The last turning face of a welding robot is yours: it joins the wrist's hollow reducer to whatever tool is fitted.

Datum is the reducer's output face. It has a 56 mm centring recess, 3 mm deep, and six M4 threads on an 80 mm circle. A fixed housing surrounds it with a 93.2 mm opening, up to 8 mm ahead of the face, and tools must clear it. A fixed 40 mm tube comes through the centre to 5 mm ahead of the face. Grease behind must be kept in by a 40 x 47 x 4 mm lip seal running on that tube. To set the axis' zero, a 4 mm gauge pin goes radially through the housing into the flange's rim, 3 mm ahead of the face and midway between two of the reducer's threads.

The tool side needs a 55 mm centring bore, six M4 threads on a 66 mm circle, and a 4 mm pin on that circle to clock the tool, 15° anticlockwise from the gauge pin as seen from the tool. The load is 6 kg, 200 mm ahead, and 25 N·m of twist. 400 a year.

Different tools may be fitted, so the threads and centring bore should be in steel: C45, turned, then drilled and blackened.

The disc is 92 mm across, which leaves 0.6 mm to the housing all round. It is 12 mm thick, so its face stands 4 mm ahead of the housing and a flat tool clears it. A 2 mm spigot centres it in the reducer.

The six screws to the reducer are sunk 5 mm, which puts M4 heads 1 mm below the face. At the peak they share 25/0.04 = 625 N, about 100 N each. The tool's threads lie between them, turned by 30°, and go right through.

The lip seal sits in a 47 mm seat at the back. In front of it the bore narrows to 45 mm, then opens to the 55 mm tool centring, 4 mm deep. A 4 mm radial hole enters the rim, for the gauge pin.

The lip seal closes only the gap round the tube. The tool's threads open into the flat joint to the reducer, so grease would creep past the spigot and out through them. A ring of anaerobic liquid sealant therefore goes on that face at assembly, in the 3 mm between the spigot and the threads. Both faces are degreased first, and still meet metal to metal. The bead is thin and laid close to the spigot, to keep it out of the threads.

CAD program (CadQuery, mm):

```python
"""Tool flange. The origin is the wrist centre, on the flange's axis and 88 mm behind the reducer's output face (TWIST_OUT).
The tool side faces -y, and heights h count forward that way."""

import math
import cadquery as cq

M4_CLEARANCE, M4_HEAD = 4.5, 8
LEAD_IN = 0.5  # chamfer on seats and spigots
FIT = 0.03
DOWEL_PRESS = 0.03  # a dowel's hole in the piece that keeps it
WRIST_ZERO_D = 4


def circle_of(pcd, count, start=0):
    """Points on a bolt circle."""
    angles = [math.radians(start + 360 * k / count) for k in range(count)]
    return [(pcd / 2 * math.cos(a), pcd / 2 * math.sin(a)) for a in angles]


def polar(r, angle):
    return circle_of(2 * r, 1, angle)[0]


def chamfered(profile):
    """A turned profile (radius, height), with each (radius, height, chamfer) broken."""
    out = []
    for k, p in enumerate(profile):
        if len(p) == 2:
            out.append(p)
            continue
        for q in (profile[k - 1], profile[(k + 1) % len(profile)]):
            share = p[2] / math.dist(p[:2], q[:2])
            out.append((p[0] + (q[0] - p[0]) * share, p[1] + (q[1] - p[1]) * share))
    return out


WRIST_R = 68
TWIST_OUT, FLANGE_H, FLANGE_HEAD = 88, 100, 95
TWIST_SEAL = (40, 47, 4)
TWIST_SEAL_H = TWIST_OUT - 2
TWIST_OUT_BOLTS, TOOL_BOLTS = circle_of(80, 6), circle_of(66, 6, 30)
TOOL_PIN = [polar(33, 285)]
TOOL_PIN_D = 4
TOOL_PIN_IN = 5
TWIST_ZERO, TWIST_ZERO_Z = [(0, -91)], -40  # through the reducer's housing into the flange's rim
TOOL_FLANGE = [(TWIST_SEAL[1] / 2, TWIST_SEAL_H, LEAD_IN), (28 - FIT / 2, TWIST_SEAL_H, LEAD_IN), (28 - FIT / 2, TWIST_OUT), (46, TWIST_OUT, LEAD_IN), (46, FLANGE_H, LEAD_IN), (27.5, FLANGE_H, LEAD_IN),
               (27.5, FLANGE_H - 4), (22.5, FLANGE_H - 4), (22.5, TWIST_SEAL_H + TWIST_SEAL[2]), (TWIST_SEAL[1] / 2, TWIST_SEAL_H + TWIST_SEAL[2])]

zero_hole = (
    cq.Workplane("XY", origin=(0, 0, -WRIST_R))
    .pushPoints(TWIST_ZERO)
    .circle(WRIST_ZERO_D / 2)
    .extrude(TWIST_ZERO_Z + WRIST_R)
)

flange = (
    cq.Workplane("XY")
    .polyline([(r, -h) for r, h in chamfered(TOOL_FLANGE)])
    .close()
    .revolve(360, (0, 0, 0), (0, 1, 0))
    .copyWorkplane(cq.Workplane("XZ", origin=(0, -FLANGE_H, 0)))
    .pushPoints(TWIST_OUT_BOLTS)
    .cboreHole(M4_CLEARANCE, M4_HEAD, FLANGE_H - FLANGE_HEAD)
    .pushPoints(TOOL_BOLTS)
    .hole(4)  # M4: they open into the reducer's joint, which liquid sealant closes between them and the spigot
    .pushPoints(TOOL_PIN)
    .hole(TOOL_PIN_D - DOWEL_PRESS, TOOL_PIN_IN)
    .cut(zero_hole)
)

result = flange
```
